- Supports the free end of a motor pulley through a 6805 ball bearing, 37 mm outside and 7 wide.
- Datum: the motor's axis and the face of the motor plate.
- Bearing: from 31 to 38 mm above the plate. The motor already fixes the shaft lengthwise.
- Plate: four M4 threads, ±10 mm along it and ±27.5 mm across.
- A toothed belt runs underneath, 7 to 27 mm up. It is 32 mm across at the pulley and widens toward the drive shaft, to about 41 mm at 17 mm from the axis. The pulley's flanges are 33.5 mm.
- A guard's inside is 39 mm above the plate and about 33.5 mm to each side.
- Load 225 N across the axis, 3,000 rpm. The bearing mustn't be forced off centre.
- 400 a year.

The belt leaves toward one side, so the support must stand astride it: two legs and a top, milled from one bar. The legs are 46 mm apart and clear the belt where it widens. The whole is 65 across and 38.5 high, half a millimetre under the guard.

The top is 8.5 thick and holds the full width of the bearing. It is 44 wide at the bore, which leaves 3.5 mm of wall, and tapers to 28 at the legs. For 225 N that is stiff enough. The bore goes straight through without a shoulder, so the outer ring can float lengthwise.

Dowels would fight the motor's own bearings. The screws pass through 4.5 mm holes instead, and the bridge settles on the bearing before they are tightened. The seat is bored in the set-up that faces the feet, so it stands square. The legs stop at 34.5 mm, and the screws' heads end level with the top.

The model, in FreeCAD:

```python
"""Bearing bridge. The origin is on the motor's axis, in the plane of the feet."""

import FreeCAD as App
import Part
from FreeCAD import Vector

CLEAR = {3: 3.4, 4: 4.5, 5: 5.5, 6: 6.6}
SEAT_LEAD_IN = 0.3
COUNTER_BEARING_OUTSIDE = 37
BRIDGE_L, BRIDGE_W, BRIDGE_FLAT, BRIDGE_END_W = 65, 44, 20, 28  # it stands on the plate, astride the belt, and tapers from the bearing to its legs
BRIDGE_H, BRIDGE_T, BRIDGE_SPAN, BRIDGE_LEG_H, BRIDGE_HOLES = 38.5, 8.5, 46, 34.5, (20, 55)
BRIDGE_SIDE = [(BRIDGE_END_W / 2, -BRIDGE_L / 2), (BRIDGE_W / 2, -BRIDGE_FLAT / 2), (BRIDGE_W / 2, BRIDGE_FLAT / 2), (BRIDGE_END_W / 2, BRIDGE_L / 2)]
BOTH = (-1, 1)


def four(wide, long, u=0, v=0):
    """The corners of a rectangle about (u, v)."""
    return [(u + i * wide / 2, v + j * long / 2) for i in BOTH for j in BOTH]


BRIDGE_SCREWS = four(*BRIDGE_HOLES)


def opposite(corners):
    """The same corners at -x, still anticlockwise."""
    return [(-u, v) for u, v in reversed(corners)]


def mirrored(half):
    """A whole outline from the corners of its +x half."""
    return half + opposite(half)


def outline(corners):
    """A face through corners (u, v), given anticlockwise."""
    points = [Vector(u, v, 0) for u, v in corners]
    return Part.Face(Part.makePolygon(points + points[:1]))


bridge = outline(mirrored(BRIDGE_SIDE)).extrude(Vector(0, 0, BRIDGE_H))
bridge = bridge.cut(Part.makeBox(BRIDGE_W, BRIDGE_SPAN, BRIDGE_H - BRIDGE_T, Vector(-BRIDGE_W / 2, -BRIDGE_SPAN / 2, 0)))

seat_l = BRIDGE_L - BRIDGE_SPAN
for s in BOTH:  # seats for the screws' heads
    corner = Vector(-BRIDGE_W / 2, s * BRIDGE_L / 2 - seat_l / 2, BRIDGE_LEG_H)
    bridge = bridge.cut(Part.makeBox(BRIDGE_W, seat_l, BRIDGE_T, corner))

seat_r = COUNTER_BEARING_OUTSIDE / 2
bridge = bridge.cut(Part.makeCylinder(seat_r, BRIDGE_H))  # H7; the outer ring floats, as the motor's own bearing locates the shaft
bridge = bridge.cut(Part.makeCone(seat_r + SEAT_LEAD_IN, seat_r, SEAT_LEAD_IN, Vector(0, 0, BRIDGE_H - BRIDGE_T)))

for x, y in BRIDGE_SCREWS:
    bridge = bridge.cut(Part.makeCylinder(CLEAR[4] / 2, BRIDGE_LEG_H, Vector(x, y, 0)))

result = bridge.removeSplitter()
Part.show(result)
```
